- The hand-turned focus control round the lens of a bedroom projector.
- Datum: lens axis, and the face under the control.
- Three foam pads at 22.6 mm radius press up; they are 1.0 mm high when squeezed.
- A cover plate above: underside at 2.4, top at 4.0, hole 45.6 mm across. Below it there is room to 27.8 mm radius.
- Stop faces stand 130 degrees either side of mid-position, between 25 and 27.5 mm radius, up to 2.1 high. The control must turn 120 degrees each way.
- It drives a 2 mm round lug that reaches 13 mm radius, 9.8 high at mid-position, and rises and falls 0.83 mm. The fixed tube inside is 22.7 mm across and 7.7 high.
- Light leaves in a 59 degree cone from a 5.2 mm circle, 10.9 high, which moves with the lug. The lens itself reaches 13.1.
- 0.5 N m against a stop. 100,000 a year.

The part has to turn without lifting, carry the lug round and let it climb. I mould it in ABS as a 45 mm dome with a 49 mm foot, 1.4 mm thick, held between foam and plate.

Inside, a collar clears the fixed tube. One upright slot, 2.3 mm wide at the lug, pushes the lug round and leaves it free to rise. The slot flares to 9.3 mm at its mouth, so the dome finds the lug when it is lowered on blind.

A tab 20 degrees wide on the foot meets the stops after 120 degrees. At 26 mm radius, 0.5 N m is 19 N, and the tab's root of 8.5 × 1.2 mm sees 2 MPa in shear.

The opening is 10.6 mm wide. With the lens at its lowest, the cone is about 9.8 mm across there, so a 9.8 mm opening would only just pass it with the dome centred. But the dome has nearly 0.3 mm of play to each side in the plate's hole, and off centre such an opening would clip the light by about 0.25 mm. At 10.6 mm, about 0.15 mm is left with the dome hard over. A stepped dish surrounds it. The flank has a fine grain, etched into the mould.

CAD program (FreeCAD, mm):

```python
"""Focus dome. The face under it, the brief's datum, lies at Z = 23. The flank's fine grain is etched into the mould"""

import math

import FreeCAD as App
import Part
from FreeCAD import Vector

TOP_Z = 27
DOME_R, DOME_TOP_R, DOME_Z, DOME_ARC, EYE_R = 22.5, 11.4, 38.4, 36, 5.3  # the eye clears the light with the dome off centre
TAB = 20
FLANGE_Z, FLANGE_TOP, FLANGE_R = 24, 25.4, 24.5  # the dome's foot
CREST_R = 9.6
LUG_Z = 32.8
LUG_D = 2


def turned(*points):
    """An outline of (r, z) points, turned about Z."""
    outline = [Vector(r, 0, z) for r, z in points]
    face = Part.Face(Part.makePolygon(outline + outline[:1]))
    return face.revolve(Vector(0, 0, 0), Vector(0, 0, 1), 360)


def disc(r, z0, z1, arc=360):
    return Part.makeCylinder(r, z1 - z0, Vector(0, 0, z0), Vector(0, 0, 1), arc)


def dome_room(inset):
    top_z = DOME_Z - inset * 1.1
    start = Vector(DOME_R - inset, 0, TOP_Z - inset / 3)
    end = Vector(DOME_TOP_R + inset / 3, 0, top_z)
    chord = end - start
    sagitta = DOME_ARC - math.sqrt(DOME_ARC**2 - (chord.Length / 2) ** 2)
    outward = Vector(chord.z, 0, -chord.x).normalize()
    middle = (start + end) * 0.5 + outward * sagitta
    flank = Part.Arc(start, middle, end).toShape()
    rest = Part.makePolygon([
        end,
        Vector(0, 0, top_z),
        Vector(0, 0, FLANGE_Z),
        Vector(DOME_R - inset + 0.06, 0, FLANGE_Z),
        start,
    ])
    face = Part.Face(Part.Wire([flank] + rest.Edges))
    return face.revolve(Vector(0, 0, 0), Vector(0, 0, 1), 360)


half, throat, foot = LUG_D / 2 + 0.15, LUG_Z - 1.3, TOP_Z
# the barrel's lug fits only its one slot, which is flared and in line with the stop tab
slot_outline = [
    Vector(0, -half - 3.5, foot),
    Vector(0, half + 3.5, foot),
    Vector(0, half, throat),
    Vector(0, half - 0.05, DOME_Z),
    Vector(0, 0.05 - half, DOME_Z),
    Vector(0, -half, throat),
]
slot = Part.Face(Part.makePolygon(slot_outline + slot_outline[:1])).extrude(Vector(DOME_R, 0, 0))
collar = (
    turned((CREST_R + 2.1, foot), (CREST_R + 3.1, foot), (CREST_R + 3.25, DOME_Z), (CREST_R + 1.95, DOME_Z))
    .cut(slot)
    .common(dome_room(1))
)

tab = disc(FLANGE_R + 2.5, FLANGE_Z, FLANGE_TOP - 0.2, TAB).rotated(Vector(0, 0, 0), Vector(0, 0, 1), -TAB / 2)
dome = dome_room(0)
dome = dome.makeFillet(1, [e for e in dome.Edges if e.BoundBox.ZMin > DOME_Z - 0.1])
dome = dome.fuse(disc(FLANGE_R, FLANGE_Z, FLANGE_TOP)).fuse(tab).cut(dome_room(1.8)).fuse(collar)
for k, r in enumerate((9.7, 8.2, 6.7), 1):
    dome = dome.cut(disc(r, DOME_Z - 0.3 * k, DOME_Z))
dome = dome.cut(
    turned((0, DOME_Z - 3), (EYE_R, DOME_Z - 3), (EYE_R, DOME_Z - 1.3), (EYE_R + 0.4, DOME_Z - 0.9), (0, DOME_Z - 0.9))
)

result = dome.removeSplitter()
Part.show(result)
```
